A linear motor's curved stator needs a skin that keeps water and dirt from its windings, while carrier magnets pass 0.8 mm in front at up to 4 m/s. Measured from the arc's centre and the base plate, its outer face lies at radius 250.5 mm over 45°, the steel teeth behind it end at 250.18 mm, and the body has a rebate for it 0.4 mm deep, from height 12.4 to 103.6 mm, that turns round both ends and runs back along them to 213.9 mm with 1.1 mm corners. Resin is cast against its back, a spring touches it there at height 18 mm to earth it, neighbouring segments begin at the 45° end planes, and 3,000 are made a year.

Whatever stands between magnets and teeth weakens the motor, so the skin must be thin and non-magnetic. Only 0.32 mm is free in front of the teeth. I take 316 stainless sheet of 0.3 mm, which resists cleaners and can be earthed; a plain plastic film can't be earthed.

The blank is laser-cut, rolled to the arc and folded at both ends. The returns reach back to 214 mm and close the stator's open ends with the same piece, so no seam lies at the front corners. The folds have an outer radius of 0.6 mm.

The sheet is 91 mm high, which leaves 0.1 mm for adhesive at each edge of the rebate and behind it. Its returns stand 0.1 mm inside the end planes, clear of the next segment. Their corners are rounded by 1 mm to follow the rebate.

CAD program (FreeCAD, mm):

```python
"""Face sheet."""

import FreeCAD as App
import Part
from FreeCAD import Vector
from math import atan2, cos, pi, radians, sin, sqrt

SIDES = (1, -1)
HALF = 22.5  # eight segments close a circle
FACE_R = 250.5
JOINT = 0.1
SHEET_T = 0.3
SHEET_Z = (12.5, 103.5)
RETURN_U = 214
SHEET_CORNER = 1  # corners of the returns follow the cutter of their rebate


def polar(r, a):
    return r * cos(radians(a)), r * sin(radians(a))


def at_end(u, w, side=1):
    c, s = polar(1, HALF)
    return Vector(u * c + w * s, side * (u * s - w * c), SHEET_Z[0])


def skin(inset, radius):
    """One side of the sheet, from return to return, with rounded front corners."""
    front, w = FACE_R - inset, JOINT + inset
    w_mid = w + radius
    u_mid = sqrt((front - radius)**2 - w_mid**2)
    end = atan2(w_mid, u_mid)
    middle = (end - pi / 2) / 2
    points = [
        (RETURN_U, w),
        (u_mid, w),
        (u_mid + radius * cos(middle), w_mid + radius * sin(middle)),
        (u_mid + radius * cos(end), w_mid + radius * sin(end)),
    ]
    p, q = [[at_end(u, v, side) for u, v in points] for side in SIDES]
    edges = [
        Part.LineSegment(p[0], p[1]).toShape(),
        Part.Arc(p[1], p[2], p[3]).toShape(),
        Part.Arc(p[3], Vector(front, 0, SHEET_Z[0]), q[3]).toShape(),
        Part.Arc(q[3], q[2], q[1]).toShape(),
        Part.LineSegment(q[1], q[0]).toShape(),
    ]
    return edges, p[0], q[0]


outer, outer_start, outer_end = skin(0, 2 * SHEET_T)
inner, inner_start, inner_end = skin(SHEET_T, SHEET_T)
profile = Part.Wire(
    outer
    + [Part.LineSegment(outer_end, inner_end).toShape()]
    + inner[::-1]
    + [Part.LineSegment(inner_start, outer_start).toShape()]
)
sheet = Part.Face(profile).extrude(Vector(0, 0, SHEET_Z[1] - SHEET_Z[0]))

corners = [e for e in sheet.Edges if abs(e.Length - SHEET_T) < 0.01]
sheet = sheet.makeFillet(SHEET_CORNER, corners)

result = sheet
Part.show(result)
```
